Design the moving table of an enclosed slide, 400 a year, to carry 25 kg on a tool plate spanning the cover. From the slide's centre line and underside, it sits on four guide blocks, 34 mm wide and 57 mm long, with tops 88 mm up, centres 36 mm out and 77 mm either way along, and M4 threads on a 26 mm square; it must pass out through side slots from 87 to 128 mm up in walls 67.5 mm out, and clear screw heads 148.2 mm up. Two belt clamps, 56 by 54 mm (M4 at 30 by 44 mm), stand 107.5 mm up and 30 mm either way along, each pulled by up to 2 kN; 25 mm bumpers 36 mm out and 98.5 mm up strike the ends with 18 kN a pair, and a switch flag needs two M4 threads 32 mm apart on one side, 114 mm up.

The cross-section does nearly all the work, so the carriage is extruded in 6063-T6, and only the ends, block seats, wing tops, nests and holes are machined.

Arms 20 mm thick pass through the slots with 8 mm free below and 13 mm above. Outside, wings 17.5 mm thick stand 2 mm off the walls and rise to 150 mm, so a tool plate clears the screw heads by 1.8 mm. They carry eight M6 threads and two dowel holes.

The blocks on one side lie against a 3 mm rib. On the other side there is 0.5 mm of clearance, so the two rails do not fight each other.

Each belt clamp sits in a nest 1.5 mm deep, whose edge takes the pull instead of the screws. The length of 230 mm puts the end faces almost 10 mm beyond the blocks, so the bumpers strike solid metal first.

The part in FreeCAD (millimetres):

```python
"""Carriage. Along x, about its middle."""

import math

import FreeCAD as App
import Part
from FreeCAD import Vector

HEIGHT = 146
PITCHES = {4: 0.7, 5: 0.8, 6: 1.0, 8: 1.25}
TAP_DRILL = {4: 3.3, 5: 4.2, 6: 5.0, 8: 6.8}
CLEARANCE = {4: 4.5, 5: 5.5, 6: 6.6, 8: 9.0}
COUNTERBORE = {4: 8, 5: 10, 6: 11, 8: 15}
DRILL_PAST = 3  # pitches of drilled hole under a blind thread
DOWEL_D = 6
DOWEL_DEPTH = 9
LEAD_IN = 0.5
SEAT_Z = 64
SEAT_RELIEF = 0.5  # the second rail and its blocks stand clear of their shoulders
RAIL_X = 36
BLOCK_W = 34
BLOCK_H = 24
BLOCK_HOLES = 26
BLOCK_Y = 77
CARRIAGE_L, CARRIAGE_W, WING_T, WING_CHAMFER = 230, 174, 17.5, 2.5  # the wing on the -y side mirrors the other
ARM_Z, ARM_TOP, WING_Z = 95, 115, HEIGHT + 4  # a tool plate passes 1.8 over the heads of the cover's tail screws
DECK_Z, DECK_W = 109, 110
PAD_Z = SEAT_Z + BLOCK_H
RIB_W, RIB_H = 4, 3
BLOCK_SINK = 10
BLOCK_SCREWS = [(a * BLOCK_Y + b * BLOCK_HOLES / 2, c * RAIL_X + d * BLOCK_HOLES / 2) for c in (-1, 1) for d in (-1, 1) for a in (-1, 1) for b in (-1, 1)]
TOOL_ROWS, TOOL_X, TOOL_THREAD = 154, (-90, -45, 45, 90), 12
TOOL_HOLES = [(x, s * TOOL_ROWS / 2) for s in (-1, 1) for x in TOOL_X]
TOOL_DOWELS = [(0, s * TOOL_ROWS / 2) for s in (-1, 1)]
PITCH = 5
CLAMP_TEETH, CLAMP_W, CLAMP_R, CLAMP_Y = 11, 54, 4, 30
CLAMP_L = CLAMP_TEETH * PITCH + 1
NEST_Z, NEST_PLAY = DECK_Z - 1.5, 0.2  # each clamp lies in a nest in the carriage's deck
CLAMP_HOLES = [(x, y) for x in (-15, 15) for y in (-22, 22)]
CLAMP_THREAD = 10
FLAG_Z = 114
FLAG_SCREWS = 32
FLAG_THREAD = 8
DOWN = Vector(0, 0, -1)


def tapped(size, depth, mouth, way=DOWN):
    """A blind tapped hole from its mouth, going the given way."""
    return [
        Part.makeCylinder(size / 2, depth, mouth, way),
        Part.makeCylinder(TAP_DRILL[size] / 2, depth + DRILL_PAST * PITCHES[size], mouth, way),
    ]


def bored(d, depth, mouth, lead_in=0):
    """A plain hole down from its mouth, with a chamfer at its mouth."""
    tools = [Part.makeCylinder(d / 2, depth, mouth, DOWN)]
    if lead_in:
        tools.append(Part.makeCone(d / 2 + lead_in, d / 2, lead_in, mouth, DOWN))
    return tools


def counterbored(size, sink, depth, mouth):
    return bored(CLEARANCE[size], depth, mouth) + bored(COUNTERBORE[size], sink, mouth)


def outline(points):
    """A face through (x, y) or (x, y, corner radius) points."""
    corners = [Vector(p[0], p[1], 0) for p in points]
    arcs, starts, ends = [], [], []
    for i, p in enumerate(points):
        corner = corners[i]
        r = p[2] if len(p) > 2 else 0
        if not r:
            arcs.append(None)
            starts.append(corner)
            ends.append(corner)
            continue
        back = (corners[i - 1] - corner).normalize()
        ahead = (corners[(i + 1) % len(corners)] - corner).normalize()
        half = back.getAngle(ahead) / 2
        start = corner + back * (r / math.tan(half))
        end = corner + ahead * (r / math.tan(half))
        middle = corner + (back + ahead).normalize() * (r / math.sin(half) - r)
        arcs.append(Part.Arc(start, middle, end).toShape())
        starts.append(start)
        ends.append(end)
    edges = []
    for i, arc in enumerate(arcs):
        if arc:
            edges.append(arc)
        edges.append(Part.LineSegment(ends[i], starts[(i + 1) % len(starts)]).toShape())
    return Part.Face(Part.Wire(edges))


def both_sides(half):
    """The points of a right half, and then their mirror images."""
    return half + [(-p[0], *p[1:]) for p in reversed(half)]


def carriage_section(stock=0):
    """The extrusion; stock is what the die leaves on the block seats and the wings' tops."""
    side, wing, rib = CARRIAGE_W / 2, CARRIAGE_W / 2 - WING_T, RAIL_X - BLOCK_W / 2
    pad, top = RAIL_X + BLOCK_W / 2, WING_Z + stock
    return outline(both_sides([
        (rib - RIB_W, ARM_Z, 2), (rib - RIB_W, PAD_Z - RIB_H, 0.8), (rib + stock, PAD_Z - RIB_H), (rib + stock, PAD_Z - stock),
        (pad, PAD_Z - stock), (pad, ARM_Z, 2), (side, ARM_Z, 1), (side, WING_Z - WING_CHAMFER),
        (side - WING_CHAMFER - stock, top), (wing, top), (wing, ARM_TOP, 2),
        (DECK_W / 2 + ARM_TOP - DECK_Z, ARM_TOP, 2), (DECK_W / 2, DECK_Z, 2),
    ]))


CARRIAGE_CLAMP_HOLES = [(s * CLAMP_Y + x, y) for s in (-1, 1) for x, y in CLAMP_HOLES]
NEST = (CLAMP_L + NEST_PLAY, CLAMP_W + NEST_PLAY, CLAMP_R)

# The section's x lies along y, and its y along z
section = carriage_section()
section.Placement = App.Placement(Vector(-CARRIAGE_L / 2, 0, 0), App.Rotation(Vector(1, 1, 1), 120))
part = section.extrude(Vector(CARRIAGE_L, 0, 0))

relief_w = BLOCK_W + 2 * SEAT_RELIEF
part = part.cut(Part.makeBox(CARRIAGE_L, relief_w, RIB_H, Vector(-CARRIAGE_L / 2, -RAIL_X - relief_w / 2, PAD_Z - RIB_H)))

nest_l, nest_w, nest_r = NEST
nest = outline([(a * nest_l / 2, b * nest_w / 2, nest_r) for a, b in ((-1, -1), (1, -1), (1, 1), (-1, 1))])
nest = nest.extrude(Vector(0, 0, DECK_Z - NEST_Z))
for s in (-1, 1):
    part = part.cut(nest.translated(Vector(s * CLAMP_Y, 0, NEST_Z)))
part = part.removeSplitter()

# The rims of the nests, without the deck's own edges
rims = [
    e for e in part.Edges
    if abs(e.CenterOfMass.z - DECK_Z) < 1e-3
    and abs(e.CenterOfMass.x) < CLAMP_Y + nest_l / 2 + 1
    and abs(e.CenterOfMass.y) < nest_w / 2 + 1
]
part = part.makeChamfer(LEAD_IN, rims)

holes = []
for x, y in BLOCK_SCREWS:
    holes += counterbored(4, BLOCK_SINK, DECK_Z - PAD_Z, Vector(x, y, DECK_Z))
for x, y in CARRIAGE_CLAMP_HOLES:
    holes += tapped(4, CLAMP_THREAD, Vector(x, y, NEST_Z))
for x, y in TOOL_HOLES:
    holes += tapped(6, TOOL_THREAD, Vector(x, y, WING_Z))
for x, y in TOOL_DOWELS:
    holes += bored(DOWEL_D, DOWEL_DEPTH, Vector(x, y, WING_Z), LEAD_IN)
for s in (-1, 1):
    holes += tapped(4, FLAG_THREAD, Vector(s * FLAG_SCREWS / 2, CARRIAGE_W / 2, FLAG_Z), Vector(0, -1, 0))

result = part.cut(holes).removeSplitter()
Part.show(result)
```
